Background: a clear pane, 136 x 32 x 1.5 mm with 5 mm corners, covers a camera and two lamps in the end wall of a tracked robot. Something has to hold that pane down and take the knocks.

Requirements, measured from the pane's middle, x across:
- Press the pane evenly onto its sealant.
- Use the two M3 button-head screws at x = -22 and -2 on the centre line.
- Leave the camera free at x = -48. Its bore is 22 mm, and its lens centre lies 2.5 mm behind the pane's front. It must see at least 60 degrees to each side of straight ahead, in height and in width.
- Leave two 16 mm lamps free at x = 22 and 46.
- Survive scrapes on stairs and hosing down.
- Two per robot, 40 robots a year.

The pane is thin, so the frame has to be the stiff part. I use 3 mm 6061 sheet with the pane's own outline, so the pane's edge is covered all round.

The camera's opening is 30 x 24 mm. Its front edge stands 2.5 + 3 = 5.5 mm ahead of the lens, so the view is free to atan(12/5.5) = 65 degrees up and down, and 70 degrees sideways. A thicker frame would cut into that. The rim above and below is still 4 mm wide.

Both lamps share one opening of 48 x 22 mm. It clears them by 4 mm at the ends and avoids a thin bar between them. The middle of the plate stays solid, which gives both 3.4 mm screw holes full metal under their heads.

Screwed down on wet sealant, the frame would not press the pane evenly. Both screws sit near the middle, and the lamp end reaches 70 mm past the nearer one, on two strips of 5 x 3 mm: 10 N of push from the sealant there bends these strips alone by 10 x 53³ / (3 x 69000 x 22.5) = 0.3 mm. So I have the pane bedded before the frame goes on: lay the wall level, place the bare pane with two waxed M3 x 4 set screws, sunk in its holes to below its face, and press it down under a flat 2 kg block of its own size until the sealant has set. The block's 20 N spread evenly over the whole pane, ends and all. Only then take the set screws out and screw the frame on as its guard.

The shape is flat, so it is laser-cut, tumbled to break the edges, and anodised against weather.

The model, in build123d:

```python
"""Bezel. It guards the pane, which is bedded under a block and has set before this goes on."""

from build123d import *

CLEARANCE = {2.5: 2.9, 3: 3.4, 4: 4.5, 5: 5.5, 6: 6.6}
BEZEL_SIZE = (136, 32, 3)
CAMERA_Y = -48
LAMP_Y = (22, 46)
BEZEL_SCREWS = [(-22, 0), (-2, 0)]
DOWN = (Align.CENTER, Align.CENTER, Align.MAX)
Z = Vector(0, 0, 1)


def at(point, out=Z, along=None):
    """A place whose z points out of the work."""
    return Plane(origin=point, x_dir=along, z_dir=out).location


def on_level(points, z, out=Z):
    return [at((x, y, z), out) for x, y in points]


def drill(places, d, depth, lead_in=0):
    with Locations(*places):
        Cylinder(d / 2, depth, align=DOWN, mode=Mode.SUBTRACT)
        if lead_in:
            Cone(d / 2, d / 2 + lead_in, lead_in, align=DOWN, mode=Mode.SUBTRACT)


with BuildPart() as bezel:
    with BuildSketch():
        RectangleRounded(*BEZEL_SIZE[:2], 5)
        with Locations((CAMERA_Y, 0)):
            RectangleRounded(30, 24, 8, mode=Mode.SUBTRACT)
        with Locations((sum(LAMP_Y) / 2, 0)):
            RectangleRounded(48, 22, 5, mode=Mode.SUBTRACT)
    extrude(amount=BEZEL_SIZE[2])
    drill(on_level(BEZEL_SCREWS, BEZEL_SIZE[2]), CLEARANCE[3], BEZEL_SIZE[2])

result = bezel.part
```
